- Lies between a hot furnace shell and the electrics in the base below, and keeps the shell's radiation off them.
- Datum: mid-length, furnace axis, and the top of the four ledges that carry the shield.
- Ledges: M4 screws 412 mm to each side, 64 mm to front and back.
- Shell: lowest line 59 mm above the ledges, at an estimated 265 °C.
- It is lowered from above, through a gap 865 mm long and 184 mm wide.
- Two thermocouples hang through it, 45 and 105 mm left of the middle. Their heads are 42 mm across and are unscrewed by hand from below.
- The shell's earth stud is 350 mm left; its bond wire comes up from the base.
- Two 4 mm thermocouple cables are tied to it at (left/back) 90/−62, 200/45 and 380/50 mm.
- Load: its own weight and the cables.
- Make 60 a year.

Bright aluminium reflects most of the heat that the shell radiates, so this sheet stays uncoated. I use 1.21 mm 5052, laser-cut and folded along both sides.

At 848 × 170 mm it passes the gap with 8 mm to spare at each end and 7 mm at each side.

The 12 mm rims do the stiffening. A flat strip resting on its ends would sag about 20 mm over 824 mm under its own 5 N. With the rims it sags less than 1 mm.

The window round the thermocouples is 160 × 90 mm, which leaves 24 mm in front of and behind the heads and 29 mm at the ends, enough for fingers. The other, 80 × 50 mm, lies under the earth stud and lets the bond wire through.

For each cable tie, two slots leave a 6 mm bar between them. The tie goes round the bar, so no glued mount has to survive the heat.

The part in CadQuery (millimetres):

```python
"""Heat shield."""

import cadquery as cq

SHIELD_L = 848
SHIELD_W = 170
SHIELD_T = 1.21
SHIELD_RIM = 12
SHIELD_SCREW_X, SHIELD_SCREW_Y = 412, 64
SHIELD_SCREWS = [(i * SHIELD_SCREW_X, j * SHIELD_SCREW_Y) for i in (-1, 1) for j in (-1, 1)]
SHIELD_WINDOWS = [(-330, (80, 50, 10)), (-75, (160, 90, 20))]  # under the shell's earth; a hand's room round the thermocouples
SHIELD_BARS = {"control": [(-90, -62)], "limit": [(-200, 45), (-380, 50)]}  # where their cables are tied, before the body goes on
TIE_BAR, TIE_SLOT = 6, (8, 3)  # a tie of ETFE, good to 150 C, goes round a bar between two slots
M3, M4, M6 = 3, 4, 6
CLEAR = {M3: 3.4, M4: 4.5, M6: 6.6}


def folded(length, width, rim, t):
    """Sheet with its two long edges turned up, bent at an inside radius of one thickness."""
    outer = (
        cq.Workplane("XY")
        .box(length, width, rim, centered=(True, True, False))
        .faces("<Z").edges("|X").fillet(2 * t)
    )
    inner = (
        cq.Workplane("XY", origin=(0, 0, t))
        .box(length, width - 2 * t, rim, centered=(True, True, False))
        .faces("<Z").edges("|X").fillet(t)
    )
    return outer.cut(inner)


part = folded(SHIELD_L, SHIELD_W, SHIELD_RIM, SHIELD_T)

screws = cq.Workplane("XY").pushPoints(SHIELD_SCREWS).circle(CLEAR[M4] / 2).extrude(SHIELD_T)
part = part.cut(screws)

for x, (length, width, radius) in SHIELD_WINDOWS:
    window = (
        cq.Workplane("XY", origin=(x, 0, 0))
        .box(length, width, SHIELD_T, centered=(True, True, False))
        .edges("|Z").fillet(radius)
    )
    part = part.cut(window)

slot_y = (TIE_BAR + TIE_SLOT[1]) / 2
tie_slots = [(x, y + j * slot_y) for bars in SHIELD_BARS.values() for x, y in bars for j in (-1, 1)]
part = part.cut(cq.Workplane("XY").pushPoints(tie_slots).slot2D(*TIE_SLOT).extrude(SHIELD_T))

result = part
```
